In a sheet shear, a vertical carrier with the lower blade slides up and down in front of two posts. This part is the fixed rear running face on each post. Heights are from the middle of the lower keep fastening.

- The post is a steel tube 50 mm wide with 6 mm walls and outer corners of radius 12.
- The running face must lie 8.0 mm in front of the post, true to its twin and to the blade seat.
- A bronze liner 40 mm wide, with its wipers, runs between heights 46 and 441.
- A keep bar is held in front by spacer blocks 40 wide and 60 high, at heights 0 and 474. Two M10 screws pass through each block, 15 above and below its middle, and must find their thread here.
- The carrier's table overhangs to the front. With a sheet on it and a sprung hold-down pressing there, it tilts the carrier with up to about 300 N m, shared by both posts. The 6 kN cutting force acts 10 mm behind the carrier's mid-plane and tilts it the other way.
- Grease and mill scale are present.
- 200 a year.

The load is small. The table's 300 N m outweigh the cut's 6 kN × 10 mm = 60 N m; over a 250 mm liner, with about 167 mm between the resultants, they press with some 900 N at each post. Straightness matters more than strength, so this is a plain S355 flat bar that welds well to the post and is milled afterwards, both ways in the set-up that cuts the blade seat.

It is 40 mm wide to match the liner and blocks, and 8 mm thick once faced. The post's flat is only 26 mm wide, so the bar's edges stand over the rounded corners and leave a natural groove for the weld.

The bar is 632 mm long. Its top is level with the top of the upper block, and it runs on 98 mm below the lower one. The four M10 holes go right through and are tapped together with the post's wall, which gives 14 mm of thread instead of 8.

The part in build123d (millimetres):

```python
"""Slideway. z = 0 is its lower end, 128 below the middle of the lower keep fastening; y = 0 is the running face."""

from math import radians, sin, tan
from build123d import *

REAR = (0, 1, 0)
UP = (0, 0, 1)
CUT = Mode.SUBTRACT
STAND_FRONT = 58
CUT_Y = 45
CARRIER_T = 20
TABLE_Z = 827
CARRIER_Y = CUT_Y - CARRIER_T / 2
WAY_W, WAY_LOW, WAY_PLAY = 40, 372, 0.02  # with this play to each side the blade gap stays within 0.05 to 0.09
LINER_T = 6
LINER_SEAT = 1
LINER_BACK = CARRIER_T / 2 - LINER_SEAT  # from the middle of the carrier's plate
WAY_FACE, KEEP_FACE = (CARRIER_Y + s * (LINER_BACK + LINER_T + WAY_PLAY) for s in (1, -1))
CUT_RISE = 114  # the table's rise from TABLE_Z to the top of the carrier's stroke
KEEP_BLOCK = 60
KEEP_CLEAR = 3
KEEP_HOLES = (-15, 15)
KEEP_ZS = (500, TABLE_Z + CUT_RISE + KEEP_CLEAR + KEEP_BLOCK / 2)
KEEP_TOP = KEEP_ZS[1] + KEEP_BLOCK / 2


def outline(points):
    """A face through the points; a third number rounds that corner."""
    corners, turns = [Vector(*p[:2]) for p in points], []
    for k, (point, corner) in enumerate(zip(points, corners)):
        if len(point) == 2 or not point[2]:
            turns.append([corner])
            continue
        back, on = (corners[k - 1] - corner).normalized(), (corners[(k + 1) % len(corners)] - corner).normalized()
        half, r = radians(back.get_angle(on)) / 2, point[2]
        turns.append([corner + back * (r / tan(half)), corner + (back + on).normalized() * (r / sin(half) - r), corner + on * (r / tan(half))])
    edges = []
    for turn, following in zip(turns, turns[1:] + turns[:1]):
        if len(turn) == 3:
            edges.append(Edge.make_three_point_arc(*turn))
        if (following[0] - turn[-1]).length > 1e-6:
            edges.append(Edge.make_line(turn[-1], following[0]))
    return Face(Wire(edges))


def rect(u0, u1, v0, v1, r=0):
    return outline([(u0, v0, r), (u1, v0, r), (u1, v1, r), (u0, v1, r)])


def prism(sketch, axis, start, end, mode=Mode.ADD):
    """Extrudes the sketch along an axis. It is drawn in (y, z) for x, in (x, z) for y, in (x, y) for z."""
    plane = {"x": Plane.YZ.offset(start), "y": Plane.XZ.offset(-end), "z": Plane.XY.offset(start)}[axis]
    extrude(plane * sketch, amount=end - start, dir=plane.z_dir, mode=mode)


def at(place, along=UP, across=None):
    """The place of a copy whose z points along, and whose x points across."""
    return Location(Plane(place, x_dir=across, z_dir=along))


def drill(places, along, d, depth, bore=None, sink=None, blind=False):
    """Holes from the places; bore is a counterbore (d, depth), sink a countersink's diameter; a blind hole ends in the drill's point."""
    mouth = [(bore[0] / 2, 0), (bore[0] / 2, bore[1]), (d / 2, bore[1])] if bore else [(sink / 2, 0), (d / 2, (sink - d) / 2)] if sink else [(d / 2, 0)]
    tool = Solid.revolve(Plane.XZ * outline([(0, 0), *mouth, (d / 2, depth), (0, depth + 0.3 * d * blind)]), 360, Axis.Z)
    add([at(place, along) * tool for place in places], mode=CUT)


with BuildPart() as p:
    prism(rect(-WAY_W / 2, WAY_W / 2, 0, STAND_FRONT - WAY_FACE), "z", 0, KEEP_TOP - WAY_LOW)
    drill([(0, 0, z + k - WAY_LOW) for z in KEEP_ZS for k in KEEP_HOLES], REAR, 10, STAND_FRONT - WAY_FACE)

result = p.part
```
